Please design the piece that joins an 80 mm chuck to the spindle of a rotary marking axis. All distances run backward from the chuck's back face.

The chuck has a recess of 55 mm, 3.5 mm deep, three M6 threads 11 mm deep on a 66 mm circle, and a 16 mm bore. The spindle is 17 mm thick and ends at 2 mm, with an M8 thread in its end and a 5 mm key standing 2 mm proud. An M8 screw, tightened to 20 N m through the chuck's bore, pulls on a hardened washer of 23 x 4 mm, too big for that bore. The pull must reach the front bearing's inner ring, 17 to 22.8 mm across, at 19 mm. The bearing's shield, which stands still, starts just outside that ring, at 19.3 mm. A circlip leaves 26 mm free from 17.5 to 19 mm, and the housing's mouth, 35 mm wide, starts at 15 mm.

Side plates swing past, so anything wide must stay within 9.5 mm. The motor gives 2 N m at most. We need 1,500 a year.

Everything here is round and has to run true, so the flange is turned from 6061-T6 bar, with spigot, chuck face and bore cut in one chucking.

The disc is 80 mm across and 8.5 mm thick, which keeps 1 mm from the side plates. A 54.98 mm spigot, 3 mm high, centres the chuck without touching the recess's floor. Three M6 screws come from behind, their heads sunk 6 mm and flush.

Behind the disc a 30 mm neck just enters the housing's mouth, and a 24 mm nose passes the circlip and meets the bearing's inner ring, its rim 0.3 mm clear of the shield. At 20 N m the M8 screw pulls about 20 / (0.2 x 0.008) = 12.5 kN. The washer spreads that over about 177 mm² of aluminium, 71 MPa. The chamfered nose meets the bearing's ring on less, about 144 mm², 87 MPa, a third of the aluminium's yield of about 275 MPa. Its recess is 4.5 mm deep, so the washer is laid in first and the chuck traps it. The recess's floor is 0.5 mm clear of the spindle's end, so the screw clamps the flange. A broached keyway takes the torque.

The part in FreeCAD (millimetres):

```python
"""Chuck flange. The face that bears on the chuck is on z = 0, the spindle lies toward -z; the keyway faces +X.

REAR_BEARING, FRONT_BEARING, CLIP_AT, FLANGE_BACK and CHUCK_BACK are places along the spindle,
counted toward the chuck from the axis about which the housing tilts; the chuck's back face is at 49.
"""

import math
import FreeCAD as App
import Part
from FreeCAD import Vector

EDGE = 0.5  # chamfer of edges and lead-ins
THREADS = {3: (0.5, 2.5, 3.4), 4: (0.7, 3.3, 4.5), 5: (0.8, 4.2, 5.5), 6: (1, 5, 6.6), 8: (1.25, 6.8, 9)}  # pitch, tap drill, clearance hole
BEARING_D = 17
FRONT_W = 10
REAR_W = 7
REAR_BEARING = 1.5
SPACER_L = 11.5
FRONT_BEARING = REAR_BEARING + REAR_W + SPACER_L
CLIP_AT = FRONT_BEARING + FRONT_W
SLIP = 0.02
KEY_W = 5
KEY_IN_HUB = 2.3
FLANGE_BACK, FLANGE_T, NECK_D, NECK_L = 40.5, 8.5, 30, 7.5
FLANGE_NOSE_D = 24  # bears on the front bearing's inner ring
SPIGOT_H, WASHER_RECESS_D, WASHER_RECESS = 3, 24, 4.5
FLANGE_SINK_D = 11
FLANGE_SINK = 6
CHUCK_BACK = FLANGE_BACK + FLANGE_T
CHUCK_D = 80
CHUCK_L = 50
RECESS_D = 55
BOLT_CIRCLE = 66
BOLT_ANGLE = 30
PINION_ANGLE = 60


def polar(radius, angle):
    """A point in the plane, the angle in degrees."""
    return Vector(radius * math.cos(math.radians(angle)), radius * math.sin(math.radians(angle)), 0)


def rim(part, radius, z):
    """The circular edges of that radius at that height."""
    return [e for e in part.Edges if isinstance(e.Curve, Part.Circle)
            and abs(e.Curve.Radius - radius) < 1e-3 and abs(e.Curve.Center.z - z) < 1e-3]


DRIVE_ANGLE = PINION_ANGLE  # of the spindle's key, from the chuck jaw from which BOLT_ANGLE is counted too
FLANGE_NOSE = CLIP_AT - CHUCK_BACK
FLANGE_HOLES = [polar(BOLT_CIRCLE / 2, BOLT_ANGLE - DRIVE_ANGLE + 120 * k) for k in range(3)]

neck_end = -FLANGE_T - NECK_L
flange = Part.makeCylinder(CHUCK_D / 2, FLANGE_T, Vector(0, 0, -FLANGE_T))
flange = flange.multiFuse([
    Part.makeCylinder((RECESS_D - SLIP) / 2, SPIGOT_H),
    Part.makeCylinder(NECK_D / 2, -neck_end, Vector(0, 0, neck_end)),
    Part.makeCylinder(FLANGE_NOSE_D / 2, -FLANGE_NOSE, Vector(0, 0, FLANGE_NOSE)),
]).removeSplitter()
flange = flange.cut(Part.makeCylinder(BEARING_D / 2, SPIGOT_H - FLANGE_NOSE, Vector(0, 0, FLANGE_NOSE)))
flange = flange.cut(Part.makeCylinder(WASHER_RECESS_D / 2, WASHER_RECESS, Vector(0, 0, SPIGOT_H - WASHER_RECESS)))
flange = flange.removeSplitter()
flange = flange.makeChamfer(EDGE, rim(flange, CHUCK_D / 2, 0) + rim(flange, CHUCK_D / 2, -FLANGE_T)
                            + rim(flange, (RECESS_D - SLIP) / 2, SPIGOT_H)
                            + rim(flange, NECK_D / 2, neck_end) + rim(flange, BEARING_D / 2, FLANGE_NOSE))
for at in FLANGE_HOLES:
    start = Vector(at.x, at.y, -FLANGE_T)
    flange = flange.cut(Part.makeCylinder(THREADS[6][2] / 2, 2 * FLANGE_T, start))
    flange = flange.cut(Part.makeCylinder(FLANGE_SINK_D / 2, FLANGE_SINK, start))
flange = flange.cut(Part.makeBox(BEARING_D / 2 + KEY_IN_HUB, KEY_W, 2 * CHUCK_L, Vector(0, -KEY_W / 2, -CHUCK_L)))

result = flange.removeSplitter()
Part.show(result)
```
